- Holds the top of a drone's tubular landing leg and hinges it in a bracket.
- Datum: the pivot axis, fore and aft.
- Bracket: a 10 mm gap between two eyes; a flat roof 11.1 mm above the pivot; a 4 mm pivot screw; a 6 mm lock screw 10 mm straight below the pivot.
- Positions: the leg stands 15° outward from vertical, or swings 75° further, to level. It needs a stop and a lock at both.
- Leg tube: 25 mm outside, 23 mm bore, with a bonded plug. M3 threads enter the plug from both sides, across the pivot, 16 mm from the tube's end.
- Load: 140 N upward at the skid, 426 mm down the leg. It may act up to 225 mm fore or aft.
- Used outdoors, with 50 needed a year.

The narrow neck between hinge and tube decides the material. It is 12 x 9.9 mm. A level landing bends it with 14.7 N m, 62 MPa. A landing on the skid's end adds about 31 N m fore and aft, 160 MPa. Together that is about 220 MPa: close to the 276 at which 6061 yields, but under half the strength of 7075.

The part is turned and bored from bar, then its tongue is milled. The tongue is 9.9 mm thick for the 10 mm gap. Two toes meet the bracket's roof at either end of the swing, so they set the angles. The corner between the toes has a radius of 9 mm, so it reaches 10.87 mm from the pivot and passes under the roof, at 11.1, with a gap of 0.23 mm. With a radius of 7 mm it would reach 11.14 mm: the leg would jam by 0.04 mm halfway through its swing, more than the pivot's play. Two 6 mm holes, 10 mm from the pivot and 75° apart, take the lock screw.

The cup is 25.1 mm wide and 23 mm deep, with a wall of 1.95 mm. Two flats, 28 mm apart, seat the heads of the leg's screws.

The model, in CadQuery:

```python
"""Leg socket. The origin is on the pivot, and the leg points down. The tongue's two toes are the stops."""

import math
import cadquery as cq

PLATE_T = 1.9
FLOOR_Z = 442  # top of the plate that the bracket hangs from, over the ground
UNDER_Z = FLOOR_Z - PLATE_T
M3_CLEAR = 3.4
LEG_Z = 426
SPLAY = 15
LEG_FOLD = 75
EYE_GAP = 10
EYE_H = UNDER_Z - LEG_Z
LEG_FLANGE_T = 3
REAMED = 0.03  # over a ground pin or shoulder
LEG_BOLT_D = 4
LEG_LOCK_D = 6
LEG_LOCK_R = 10
TONGUE_T, NECK_W, NECK_R, TOE, LOBE = EYE_GAP - 0.1, 12, 2.5, 7, 15
SOCKET_D, SOCKET_BORE, SOCKET_TOP, SOCKET_FLOOR, SOCKET_END, SOCKET_BOLT, SOCKET_FLATS = 29, 25.1, 22, 27, 50, 43, 28
SEAT_L, SEAT_D = 7, 9.5


def polar(radius, angle):
    return radius * math.cos(math.radians(angle)), radius * math.sin(math.radians(angle))


def turn(point, angle):
    (c, s), (x, y) = polar(1, angle), point
    return x * c - y * s, x * s + y * c


def outline(points):
    """A closed sketch through corners (x, y) or (x, y, radius)."""
    sketch = cq.Sketch().polygon([p[:2] for p in [*points, points[0]]])
    for x, y, radius in [p for p in points if len(p) > 2]:
        sketch.vertices(cq.selectors.NearestToPointSelector((x, y, 0))).fillet(radius).reset()
    return sketch


INDEX_HOLES = [polar(LEG_LOCK_R, -90 - SPLAY - a) for a in (0, LEG_FOLD)]  # in the tongue: leg down, leg up


def toe(x, drop, angle):
    """A point of the tongue that lies under the bracket's flange when the leg is at that angle."""
    return turn((x, EYE_H - LEG_FLANGE_T - drop), -angle)


NECK = [(NECK_W / 2 + 3, -SOCKET_TOP - 1), (NECK_W / 2 + 3, -SOCKET_TOP), (NECK_W / 2, -SOCKET_TOP, NECK_R), (NECK_W / 2, -12, 3)]
TONGUE = [*NECK, toe(TOE, 0, SPLAY + LEG_FOLD), toe(2, 0, SPLAY + LEG_FOLD), (*toe(0, -1, SPLAY + LEG_FOLD / 2), 9), toe(-2, 0, SPLAY), toe(-TOE, 0, SPLAY),  # the 9 mm corner passes under the roof
          (-LOBE, 3, 6), (-LOBE, -7, 6), (-NECK_W / 2 - 3, -12), (-NECK_W / 2, -15, 3), *[(-p[0], *p[1:]) for p in NECK[2::-1]]]

r = SOCKET_D / 2
socket = (
    cq.Workplane("XZ")
    .polyline([(0, -SOCKET_TOP), (r - 1, -SOCKET_TOP), (r, -SOCKET_TOP - 1), (r, -SOCKET_END), (SOCKET_BORE / 2 + 0.5, -SOCKET_END),
               (SOCKET_BORE / 2, 0.5 - SOCKET_END), (SOCKET_BORE / 2, -SOCKET_FLOOR), (0, -SOCKET_FLOOR)])
    .close()
    .revolve(360, (0, 0, 0), (0, 1, 0))
)
tongue = cq.Workplane("XZ").placeSketch(outline(TONGUE)).extrude(TONGUE_T / 2, both=True)
pins = (
    cq.Workplane("XZ")
    .circle((LEG_BOLT_D + REAMED) / 2)
    .pushPoints(INDEX_HOLES)
    .circle((LEG_LOCK_D + REAMED) / 2)
    .extrude(TONGUE_T, both=True)
)
seats = (  # seats for the heads of the two screws
    cq.Workplane("XZ")
    .pushPoints([(s * (SOCKET_FLATS + SEAT_D) / 2, -SOCKET_BOLT) for s in (-1, 1)])
    .slot2D(SEAT_L + SEAT_D, SEAT_D, 90)
    .extrude(r, both=True)
)
screws = cq.Workplane("YZ").center(0, -SOCKET_BOLT).circle(M3_CLEAR / 2).extrude(r, both=True)

result = socket.union(tongue).cut(pins).cut(seats).cut(screws)
```
